Water joints hang over the electrics in our coater. Catch their drips and lead them to the floor's drain slots, at x -190 to -184, y -132 to 117. One per machine, 40 a year.

The datum is the chamber's axis (y forward) and the chassis' top.

- Joints: x -125 to 37, y -125 to 102.
- Below: a power supply 84 high, x -155.5 to -28.5, from y -39 forward; contactor terminals 58 high, x -152 to 36, y -132 to -94.
- The chassis ends at x -180. The turbopump's case begins at x 44.
- Supports: two M4 spacers on the supply's side end at x -185.5, y -15 and 90, height 75. Two rubber bumpers on its lid, at x -42, y -25 and 95, reach height 96.
- A key must reach the supply's screws at (-114, -51) and (-70, -51); blind grommets for 20 mm holes are available.

It is slid in from the right (-x).

I use a tray that slopes one way, so that all the water leaves along one edge. It is 1 mm galvanised DX51D, laser cut and folded, which stands drips without a coat.

The sheet is 226 mm long and 247 mm wide, and covers the joints and the terminals beneath. It ends at x 40, 4 mm short of the pump. At 3° it rises by 226 x sin 3° = 12 mm. Its low end passes over the supply's edge with 5.6 mm to spare.

Rims 10 mm high keep the water from running off at front and rear. At the low end a lip turns down 20 mm. It hangs over the drain slots and 5.5 mm outside the chassis, so drips miss the electrics.

The same lip has both screw holes. They face the side from which the roof is slid in, and a hex key reaches them there. The bumpers carry the sheet farther in, pressed by about 0.5 mm.

Two 20 mm holes over the supply's screws let a key through, and blind grommets close them.

The part in build123d (millimetres):

```python
"""Drip roof. Lies under the water joints of the baseplate; between its rims a drip runs to the lip and falls through the floor."""

from math import cos, radians, sin
from build123d import *

def polar(r, angle, about=(0, 0)):
    return (about[0] + r * cos(radians(angle)), about[1] + r * sin(radians(angle)))


def pair_of(dx, dy, about=(0, 0)):
    return [(about[0] + i * dx / 2, about[1] + i * dy / 2) for i in (-1, 1)]


CLEAR = {2: 2.4, 3: 3.4, 4: 4.5, 5: 5.5, 6: 6.6, 8: 9}  # clearance holes
SUPPLY_AT = (-92, 100)
SUPPLY = (127, 278, 84)
SUPPLY_POLES = pair_of(44, 0, (0, -SUPPLY[1] / 2 - 12))
DRAIN_SLOPE = 3
ROOF_Y, ROOF_L, ROOF_T, ROOF_H, ROOF_RIM, ROOF_LIP, ROOF_SPACER = (-135, 112), 226, 1, 88, 10, 20, 30
ROOF_SCREWS = [(y, 75) for y in (-15, 90)]
ROOF_X = SUPPLY_AT[0] - SUPPLY[0] / 2 - ROOF_SPACER
ROOF_UNDER = Plane((ROOF_X, 0, ROOF_H)).rotated((0, -DRAIN_SLOPE, 0))
KEY_HOLE, KEY_HOLES = 20, [(SUPPLY_AT[0] + x - ROOF_X, SUPPLY_AT[1] + y) for x, y in SUPPLY_POLES]
CUT, HERE = Mode.SUBTRACT, [(0, 0)]


def outline(*corners):
    """A polygon of (x, y) corners; (x, y, r) is rounded."""
    with BuildSketch() as sketch:
        Polygon(*[c[:2] for c in corners], align=None)
        for x, y, r in (c for c in corners if len(c) == 3):
            fillet(sketch.vertices().sort_by_distance((x, y, 0))[0], r)
    return sketch.sketch


def folded(path, t, r):
    """The section of a sheet that lies to the right of path, with bends of inside radius r."""
    points = [Vector(p) for p in path]
    ways = [(b - a).normalized() for a, b in zip(points, points[1:])]
    near, far = [], []
    for p, a, b in zip(points, [ways[0], *ways], [*ways, ways[-1]]):
        q, turn = p + Vector(a.Y + b.Y, -a.X - b.X) * (t / (1 + a.dot(b))), a.cross(b).Z
        radii = [(), ()] if abs(turn) < 1e-9 else [(r,), (r + t,)] if turn > 0 else [(r + t,), (r,)]
        near.append((p.X, p.Y, *radii[0]))
        far.append((q.X, q.Y, *radii[1]))
    return outline(*near, *far[::-1])


def channel(width, height, t):
    """A U that stands on y = 0, bent at one thickness."""
    return folded([(width / 2, height), (width / 2, 0), (-width / 2, 0), (-width / 2, height)], t, t)


def pad(sketch, z0, z1, on=Plane.XY, mode=Mode.ADD):
    extrude(on.offset(z0) * sketch, z1 - z0, dir=on.z_dir, mode=mode)


def boss(d, z0, z1, at=HERE, on=Plane.XY, mode=Mode.ADD):
    with BuildSketch() as sketch:
        with Locations(*at):
            Circle(d / 2)
    pad(sketch.sketch, z0, z1, on, mode)


def bore(d, z0, z1, at=HERE, on=Plane.XY):
    boss(d, z0, z1, at, on, CUT)


(rear, front), bend = ROOF_Y, 2 * ROOF_T
along = Plane(ROOF_UNDER.origin + Vector(0, (rear + front) / 2), (0, 1, 0), ROOF_UNDER.x_dir)
knee = (ROOF_X, ROOF_H)
with BuildPart() as roof:
    pad(channel(front - rear, ROOF_RIM, ROOF_T), bend, ROOF_L, along)
    pad(folded([polar(2 * bend, DRAIN_SLOPE, knee), knee, (ROOF_X, ROOF_H - ROOF_LIP)], ROOF_T, ROOF_T), bend - front, -rear - bend, Plane.XZ)
    bore(CLEAR[4], ROOF_X - ROOF_T, ROOF_X, ROOF_SCREWS, Plane.YZ)
    bore(KEY_HOLE, 0, ROOF_T, KEY_HOLES, ROOF_UNDER)

result = roof.part
```
